A wheel shaft of 17 mm leaves a grease-filled gearbox through a lip seal made for a 22 mm running surface, and this part provides that surface, so that a worn track never costs a new shaft. From the outer face of the shaft's ball bearing, whose inner ring is 22.8 mm across, the seal lies from 2 to 9 mm, the gearbox ends at 9 mm with a mouth 36 mm across, and a spacer 26 mm across begins at 20 mm. The wheel nut clamps the whole row with about 8.3 kN, floor dust and damp reach the outside, and the workshop wants two a year.

The lip needs a surface that does not rust where grease meets damp dust, so the sleeve is stainless steel 303, turned and bored from bar. The lip's track is then polished to Ra 0.2 to 0.8 µm, without feeding along it, because the spiral that turning leaves can carry grease out past the lip in one direction of travel.

The bore is 17.04 mm, which slides over the shaft by hand. The first 9.5 mm are 22 mm across for the lip, with a 0.5 mm chamfer that leads it on. That diameter also lands on the bearing's inner ring without touching anything fixed.

Outside the gearbox the sleeve widens to a 40 mm collar. It turns 0.5 mm in front of the 36 mm mouth and covers it, so dirt must pass a narrow gap before it reaches the seal.

The sleeve is 20 mm long and passes on the wheel nut's clamping force. The smallest face, next to the bearing, has 96 mm²: 8,300 / 96 = 86 MPa, well below the steel's yield.

The part in CadQuery (millimetres):

```python
"""Seal sleeve. Its collar keeps dirt off the seal.

z runs outward along the shaft from the middle of the gearbox; the bearing's outer face is at z = 31.
"""

import cadquery as cq

BOSS_HALF = 40
BEARING_OUT = 31
COLLAR_D = 40
COLLAR_END = 51

piece = (
    cq.Workplane("XY", origin=(0, 0, BEARING_OUT))
    .circle(22 / 2)
    .extrude(BOSS_HALF + 0.5 - BEARING_OUT)
    .faces(">Z")
    .workplane()
    .circle(COLLAR_D / 2)
    .extrude(COLLAR_END - BOSS_HALF - 0.5)
    .faces(">Z")
    .workplane()
    .hole(17.04)
)

# both ends of the bore
piece = piece.faces("<Z or >Z").edges(cq.selectors.RadiusNthSelector(0)).chamfer(0.4)

# the end at the bearing, then the collar's inner and outer rims
piece = piece.faces("<Z").edges(cq.selectors.RadiusNthSelector(-1)).chamfer(0.5)
piece = piece.edges(cq.selectors.RadiusNthSelector(-1)).edges("<Z").chamfer(0.5)
piece = piece.faces(">Z").edges(cq.selectors.RadiusNthSelector(-1)).chamfer(2)

result = piece
```
